Our patient lift slides on two 25 mm rods. At each rod its carriage, a hollow aluminium beam 120 mm high with 6 mm walls, holds one linear bushing. The second must hang well below the beam to stop the carriage tilting, and that needs a holder.

Heights are from the beam's top face, downward. The upper bushing, 40 mm across, hangs inside the beam and ends at 104. The beam's lower wall has a 44 mm bore, in line with it. The lower bushing is 40 across and 112 long, and lies from 262 to 374. It pushes sideways with 810 N in use and 1,450 N in a 2 g jolt. An M5 set screw can reach in through the front of the beam at 109. Both bushings must stay in line, and the lower one must come out for replacement. 300 a year.

If one part locates on the upper bushing and also holds the lower one, the two line up by themselves. So I turn a single tube, 372 mm long, from 6061-T6, with a 40 mm seat bored in each end.

It goes up through the beam's lower wall and over the upper bushing. The top is turned to 44 mm for the wall's bore; below the beam the tube is 45. The jolt bends it most at the beam's underside: 1,450 × 198 mm = 287 N m, on a section of 44 outside and 39 inside, gives 90 MPa, not counting the local rise beside the set screw's hole. The alloy yields at about 240 or more.

The 39 mm bore between the seats leaves a shoulder on which the lower bushing stops. A 1.75 mm circlip in a groove holds it from below, so it comes out without removing the tube. One drilled hole takes the set screw's point and keeps the tube from dropping.

The part in build123d (millimetres):

```python
"""Guide tube. It slides through the beam's lower wall onto the upper bushing, and holds the lower one.

z = 0 is the beam's top face and z runs up, so heights below it are negative; the beam's front is toward -Y.
"""

import math
from build123d import *

Y = Vector(0, 1, 0)
Z = Vector(0, 0, 1)
CUT = Mode.SUBTRACT
BEAM_H = 120
BEAM_WALL = 6
BUSH_D, BUSH_L, BUSH_FLANGE, BUSH_SPACING = 40, 112, 8, 270  # 100 kg put 810 N on each bushing, and 1450 N at 2 g; it bears 1560 running and 3140 at rest
LOW_BUSH = BUSH_FLANGE - BUSH_L - BUSH_SPACING
GUIDE_TUBE, TUBE_SEAT, TUBE_SPOT, CIRCLIP = (45, 3), 44, 11 - BEAM_H, (42.5, 1.75)  # DIN 472 for a bore of 40
SLIP = 0.01  # play of the tube's top in the bore of the beam's lower wall, so that it slides in by hand
CLEAR = {2: 2.4, 3: 3.4, 4: 4.5, 5: 5.5, 6: 6.6, 8: 9, 10: 11, 12: 13.5}


def sin(angle):
    return math.sin(math.radians(angle))


def tan(angle):
    return math.tan(math.radians(angle))


def outline(*corners):
    """A face through corners (u, v) or (u, v, radius)."""
    turns = []
    for before, corner, after in zip(corners[-1:] + corners, corners, corners[1:] + corners[:1]):
        p = Vector(corner[:2])
        if len(corner) > 2:
            u, w = (Vector(before[:2]) - p).normalized(), (Vector(after[:2]) - p).normalized()
            half, r = u.get_angle(w) / 2, corner[2]
            turns.append((p + u * r / tan(half), p + (u + w).normalized() * (r / sin(half) - r), p + w * r / tan(half)))
        else:
            turns.append((p,))
    with BuildSketch() as s:
        with BuildLine():
            for turn, following in zip(turns, turns[1:] + turns[:1]):
                if len(turn) > 1:
                    ThreePointArc(*turn)
                if (turn[-1] - following[0]).length > 1e-5:
                    Line(turn[-1], following[0])
        make_face()
    return s.sketch


def turned(*profile, at=(0, 0, 0), way=Z, mode=Mode.ADD):
    """A body of revolution through (diameter, length along the axis)."""
    plane = Plane(origin=at, z_dir=way)
    revolve(plane * (Plane.XZ * outline(*[(p[0] / 2, *p[1:]) for p in profile])), Axis(at, way), mode=mode)


def ring(bore, d, z0, z1, **place):
    turned((bore, z0), (d, z0), (d, z1), (bore, z1), **place)


def holes(spots, way, *stages):
    """Holes from their mouths inward; each stage is (diameter, depth)."""
    for d, depth in stages:
        with Locations(*[Plane(origin=spot, z_dir=way) for spot in spots]):
            Cylinder(d / 2, depth, align=(Align.CENTER, Align.CENTER, Align.MIN), mode=CUT)


def seat(at, way, d, depth):
    """A bore with a lead-in."""
    turned((0, 0), (d + 0.8, 0), (d, 0.4), (d, depth), (0, depth), at=at, way=way, mode=CUT)


(d, wall), (groove, t) = GUIDE_TUBE, CIRCLIP
top, low = -BEAM_WALL - 2, LOW_BUSH - 6
with BuildPart() as p:
    turned((d - 2 * wall, low), (d, low), (d, -BEAM_H - 3), (TUBE_SEAT - SLIP, -BEAM_H - 1), (TUBE_SEAT - SLIP, top - 0.5), (TUBE_SEAT - 1, top), (d - 2 * wall, top))
    seat((0, 0, top), -Z, BUSH_D, top + BUSH_L - BUSH_FLANGE + 1)
    seat((0, 0, low), Z, BUSH_D, LOW_BUSH + BUSH_L - low)
    ring(0, groove, LOW_BUSH - t - 0.1, LOW_BUSH, mode=CUT)
    holes([(0, -TUBE_SEAT / 2, TUBE_SPOT)], Y, (CLEAR[4], wall))  # a set screw's point seats in it

result = p.part
```
